Pupils from nine years up hold this knob while they crank a generator. It must spin freely on a fixed post and leave nothing sharp under the palm.

From the face of the crank's arm outward:

- Post: 9.4 mm across at the face, narrowing 1° a side up to 19.6 mm, then 5.5 mm across up to its tip at 22.4 mm.
- On the tip, a washer 7 mm across and 0.5 mm thick, and a screw head 5.6 mm across and 2.4 mm high. Both stay still and keep the knob on.
- The arm's end is 14.5 mm across.

The knob may reach 45 mm from the arm. A leaning hand loads it with 100 N across the middle or 50 N on its end. Dry rooms. 50,000 a year.

ABS is tough enough for a handle and moulds with a good surface. The knob is 35.5 mm long. It is 14.6 mm across at the arm, matching the arm's end, and slims to 13.8 mm before a rounded nose.

It is cored from both ends, which keeps the plastic thin and needs no side action. The inner bore starts at 9.6 mm and follows the post's taper with 0.2 mm of clearance. It is 19.8 mm deep, so the knob covers the post where the hand pushes across it.

A 2 mm land remains between the two cores, with a 5.8 mm hole for the post's tip. The washer overlaps it by 0.6 mm all round and keeps the knob on. The land ends 0.6 mm short of the tip, so tightening the screw can't jam the knob. The outer core, 8 mm across, sinks the screw head about 10 mm below the end, away from the palm. Its mouth, 8.5 mm across before rounding, lies just where the palm leans, and a square edge there would be sharp, which the brief rules out. So that edge has a 0.3 mm radius; the flat beside it would be 0.4 mm wide without it, so there is room.

CAD program (CadQuery, mm):

```python
"""Knob."""

from math import radians, tan
import cadquery as cq

DRAFT, FULL_DRAFT = 0.6, 1
RUN = 0.2
SLIP = 0.1
KNOB_EDGE_R = 1.2
KNOB_MOUTH_R = 0.3  # rounds the outer core's mouth, under the palm
KNOB_L, KNOB_R, KNOB_WAIST_R, KNOB_END_R, KNOB_NOSE_L = 35.5, 7.3, 6.9, 5.6, 10
PIVOT_D, PIVOT_L, PIVOT_TIP_D, PIVOT_TIP_L = 9.4, 22.4, 5.5, 2.8  # the arm's post, inside the knob
KNOB_RECESS_D = 8
KNOB_FLOAT = 0.6  # end play between arm and washer


def drafted(d, z0, z1, grow=False, angle=DRAFT):
    """A round boss or core, d across at z0, that narrows (or grows) by the draft toward z1."""
    high = abs(z1 - z0)
    end_r = d / 2 + high * tan(radians(angle if grow else -angle))
    cone = cq.Solid.makeCone(d / 2, end_r, high, cq.Vector(0, 0, z0), cq.Vector(0, 0, z1 - z0))
    return cq.Workplane(obj=cone)


def rod(d, z0, z1):
    return cq.Workplane("XY", origin=(0, 0, z0)).circle(d / 2).extrude(z1 - z0)


knob = (
    cq.Workplane("XZ")
    .moveTo(KNOB_R, 0)
    .lineTo(KNOB_WAIST_R, KNOB_L - KNOB_NOSE_L)
    .tangentArcPoint((KNOB_END_R, KNOB_L), relative=False)
    .lineTo(0, KNOB_L)
    .lineTo(0, 0)
    .close()
    .revolve(360, (0, 0, 0), (0, 1, 0))
    .faces(">Z")
    .edges()
    .fillet(KNOB_EDGE_R)
    .cut(drafted(PIVOT_D + RUN, 0, PIVOT_L - PIVOT_TIP_L + RUN, angle=FULL_DRAFT))
    .cut(rod(PIVOT_TIP_D + RUN + SLIP, 0, KNOB_L))
    .cut(drafted(KNOB_RECESS_D, PIVOT_L - KNOB_FLOAT, KNOB_L, grow=True, angle=FULL_DRAFT))
    .faces(">Z")
    .edges(cq.selectors.RadiusNthSelector(0))  # the mouth, the smaller circle of the end face
    .fillet(KNOB_MOUTH_R)
)

result = knob
```
